This housing encloses the prism of a microscope's viewing head and carries two eyepiece barrels on a common hinge. Heights are from the head's seat on the stand.

- Light rises on the vertical axis. At height 18 a prism, 12.5 mm wide and 21.7 mm high, sends it forward, 30° above level.
- Floor: a 3 mm plate carries the prism's mount. It is held by three M3 screws, one 20 mm behind the axis, two 8 mm in front and 19 mm either side.
- Hinge: a tube needs a 22 mm hole on the inclined beam, in a face square to it, 31.7 mm from the turning point. A 28 mm nut holds it from inside; a 2 mm dowel at 13.5 mm radius, 68.5° from the middle plane on the user's right, sets its angle.
- Each barrel has a stop pin, under 5 mm thick and 2.5 mm long, at 19 mm radius. It must swing from 47° to 90° from the middle plane. These angles and the dowel's count from the lower side of the beam.
- Load: 50 N upward on the barrels, 74 mm out.
- No stray light. 2,000 a year.

Prism, nut and screws all go in from below, so the housing is a hood with an open underside. That suits die casting in A380: walls of 2.5 mm with 2.5° of draft, and no separate lid to leak light. The inside is painted matt black.

The hinge face is 6 mm thick because it does two jobs. It carries the barrels' load, and it holds two curved grooves, 5 mm wide and 3 mm deep, whose ends stop the barrels' pins. Behind the grooves 3 mm of metal remains.

The face gets casting stock and is milled, so the hinge stands square to the beam. The 22 mm seat is cut in the same inclined setting.

The roof runs parallel to the beam, 21.2 mm above it, which leaves room for the nut. Three bosses inside take the floor plate's screws.

CAD program (FreeCAD, mm):

```python
"""Head housing. The head's seat on the stand, a ring 61 across, is at z = 256 (HEAD_Z); the user sits at +x."""

import math
import FreeCAD as App
import Part
from FreeCAD import Vector

Y = Vector(0, 1, 0)
Z = Vector(0, 0, 1)
SIDES = (-1, 1)
PITCH = {2: 0.4, 2.5: 0.45, 3: 0.5, 4: 0.7, 5: 0.8}


def tan(degrees):
    return math.tan(math.radians(degrees))


def polar(r, degrees, z=0):
    return Vector(r * math.cos(math.radians(degrees)), r * math.sin(math.radians(degrees)), z)


RING_D = 61
HEAD_Z = 256
INCLINE = 30
PRISM_Z = 274
HEAD_FACE = 31.7
HEAD_ROOF = 21.2
BINO = App.Placement(Vector(0, 0, PRISM_Z), App.Rotation(Y, 90 - INCLINE)) * App.Placement(Vector(0, 0, HEAD_FACE), App.Rotation())
HEAD_NOSE, HEAD_DRAFT, HEAD_WALL, FACE_WALL, HEAD_PLATE_T = (49, 49), 2.5, 2.5, 6, 3
HEAD_BOLTS = [(-20, 0), (8, -19), (8, 19)]
SPLAY_RANGE = (47, 90)
STUD_R = 19
STUD_D = 5
KEY_ANGLE = sum(SPLAY_RANGE) / 2
DOWEL_R = 13.5
HINGE_SEAT = 22
STUD_WAY = 3


def drill(point, along, d, depth):
    """A drilled hole with its pointed end."""
    hole = Part.makeCylinder(d / 2, depth + 0.5, point - along * 0.5, along)
    return hole.fuse(Part.makeCone(d / 2, 0, 0.3 * d, point + along * depth, along))


def tapped(point, along, m, depth):
    thread = Part.makeCylinder(m / 2, depth + 0.5, point - along * 0.5, along)
    return thread.fuse(drill(point, along, round(m - PITCH[m], 2), depth + 3 * PITCH[m]))


def post(x, y, d, tip, root, draft=1):
    """A round boss or core pin, d across at its tip."""
    height = root - tip
    return Part.makeCone(d / 2, d / 2 + height * tan(draft), height, Vector(x, y, tip))


def hull(x0, r0, x1, r1, z):
    """Two circles on the x axis and their tangents."""
    a = math.degrees(math.acos((r0 - r1) / (x1 - x0)))
    left = [Vector(x0, 0, z) + polar(r0, b) for b in (a, 180, -a)]
    right = [Vector(x1, 0, z) + polar(r1, b) for b in (-a, 0, a)]
    edges = [
        Part.Arc(*left),
        Part.LineSegment(left[2], right[0]),
        Part.Arc(*right),
        Part.LineSegment(right[2], left[0]),
    ]
    return Part.Wire([e.toShape() for e in edges])


def head_outline(inset, z):
    x, width = HEAD_NOSE
    return hull(0, RING_D / 2 - inset, x + 10, width / 2 - 1.2 - inset, z)


def head_form(wall, face):
    z, height = HEAD_Z + 0.3 - wall, 70
    form = Part.makeLoft([head_outline(wall, z), head_outline(wall + height * tan(HEAD_DRAFT), z + height)], True, True)
    # the roof and the inclined face are two sides of one box
    roof = wall - HEAD_ROOF
    block = Part.makeBox(200, 200, 200, Vector(roof, -100, face - 200))
    form = form.common(block.transformed(BINO.toMatrix()))
    # round the roof's edges, except the one at the inclined face
    rim = []
    for e in form.Edges:
        centre = BINO.inverse().multVec(e.CenterOfMass)
        if abs(centre.x - roof) < 1e-3 and centre.z < face - 0.01:
            rim.append(e)
    return form.makeFillet(5 - wall, rim)


def head_casting():
    head = head_form(0, 0).cut(head_form(HEAD_WALL, -FACE_WALL))
    core = head_form(1, -1)
    bosses = [post(x, y, 5.8, HEAD_Z + HEAD_PLATE_T, 320).common(core) for x, y in HEAD_BOLTS]
    return head.multiFuse(bosses).removeSplitter()


def stud_way(side):
    start, end = [side * a for a in SPLAY_RANGE]
    middle = (start + end) / 2
    outer, inner = STUD_R + STUD_D / 2, STUD_R - STUD_D / 2
    arcs = [
        Part.Arc(polar(outer, start), polar(outer, middle), polar(outer, end)),
        Part.Arc(polar(outer, end), polar(STUD_R, end) + polar(STUD_D / 2, end + side * 90), polar(inner, end)),
        Part.Arc(polar(inner, end), polar(inner, middle), polar(inner, start)),
        Part.Arc(polar(inner, start), polar(STUD_R, start) + polar(STUD_D / 2, start - side * 90), polar(outer, start)),
    ]
    slot = Part.Face(Part.Wire([a.toShape() for a in arcs]))
    return slot.extrude(Vector(0, 0, -STUD_WAY)).transformed(BINO.toMatrix())


head = head_casting()
seat = Part.makeCylinder(HINGE_SEAT / 2, FACE_WALL + 2, Vector(0, 0, -FACE_WALL - 1))
head = head.cut(seat.transformed(BINO.toMatrix()))
for side in SIDES:  # these grooves end the swing of the barrels
    head = head.cut(stud_way(side))
for x, y in HEAD_BOLTS:
    head = head.cut(tapped(Vector(x, y, HEAD_Z + HEAD_PLATE_T), Z, 3, 6.5))
inward = BINO.Rotation.multVec(Vector(0, 0, -1))
head = head.cut(drill(BINO.multVec(polar(DOWEL_R, KEY_ANGLE)), inward, 1.98, FACE_WALL + 1))

result = head.removeSplitter()
Part.show(result)
```
